The motor of a mower's cutting disc stands in a cup that moves up and down through a 72 mm hole in the chassis. We need the flexible seal that closes the gap round it, against hose water, wet clippings and grit.

The upper seat is the ceiling round that hole. A clamping ring, 96.5 mm inside and 102 mm outside, leaves 1.8 mm below the ceiling, which has a ridge 0.6 mm high at 50 mm radius. The lower seat is the cup's underside, round a 55 mm spigot. A 68 mm plate leaves 1.8 mm there too, with the same ridge at 30.5 mm radius.

The cup is up to 67 mm across and passes through the seal. The seats are 65 mm apart at the lowest setting, about 45 mm at the commonest and 25 mm at the highest, where the cup can still ride up to leave 19 mm. The seal must not hold the cup up or touch it. Plan for 20,000 a year.

With 46 mm of travel and only some 15 mm of width between cup and ring, the wall has to fold. I mould four folds in EPDM, which stands weather and can be stripped from a ribbed mandrel.

The folds run between mean radii of 37.5 and 46 mm, with a wall of 1.2 mm. As moulded, that leaves about 3 mm to the cup and 1 mm to the ring. Each of the eight flanks is 10 mm long, 80 mm in all, so at the lowest setting they are still slanted and not pulled tight. With the seats 19 mm apart, eight walls of 1.2 mm need about 10 mm and have 17 mm.

It is moulded 46.6 mm high, near the middle of its travel, so it pulls or pushes little either way. Both flanges are 1.6 mm thick. At each ridge 1.2 mm is left for them, a squeeze of a quarter. The lower flange reaches inwards to the spigot, and the upper one outwards over its ring.

CAD program (build123d, mm):

```python
"""Bellows, at the height at which it is moulded. It lies on the plate under the cup, at z = 56.2, and on the clamping ring, at z = 101.2. The chassis's ceiling is at z = 103, and the ground at z = 0."""

import math
from build123d import *

CUT_Z = 40
CLAMP_T = 1.5
CLAMP_Z = 14.7
BELLOWS_T = 1.6
BELLOWS_GAP = 1.8
TOWER_Z = 103


def figure(*points, on=Plane.XZ):
    """A polygon on a plane: as a rule half a section (radius, height)."""
    return Face(Wire.make_polygon([on.from_local_coords(p) for p in points]))


BELLOWS_Z, FOLDS, FOLD_R = (CUT_Z + CLAMP_Z + CLAMP_T, TOWER_Z - BELLOWS_GAP + BELLOWS_T), 4, (37.5, 46)
FOLD_STEP = (BELLOWS_Z[1] - BELLOWS_Z[0] - 2 * BELLOWS_T) / FOLDS / 2
BELLOWS_WALL = [(FOLD_R[k % 2], BELLOWS_Z[0] + BELLOWS_T + k * FOLD_STEP) for k in range(2 * FOLDS + 1)]

(low, high), root = BELLOWS_Z, FOLD_R[0]
grow = 0.6 * math.hypot(FOLD_R[1] - root, FOLD_STEP) / FOLD_STEP
with BuildPart() as bellows:
    revolve(figure((27.8, low), (root + grow, low), *[(r + grow, z) for r, z in BELLOWS_WALL], (52, high - BELLOWS_T), (52, high), (root - grow, high),
                   *[(r - grow, z) for r, z in BELLOWS_WALL[::-1]], (27.8, low + BELLOWS_T)))

result = bellows.part
```
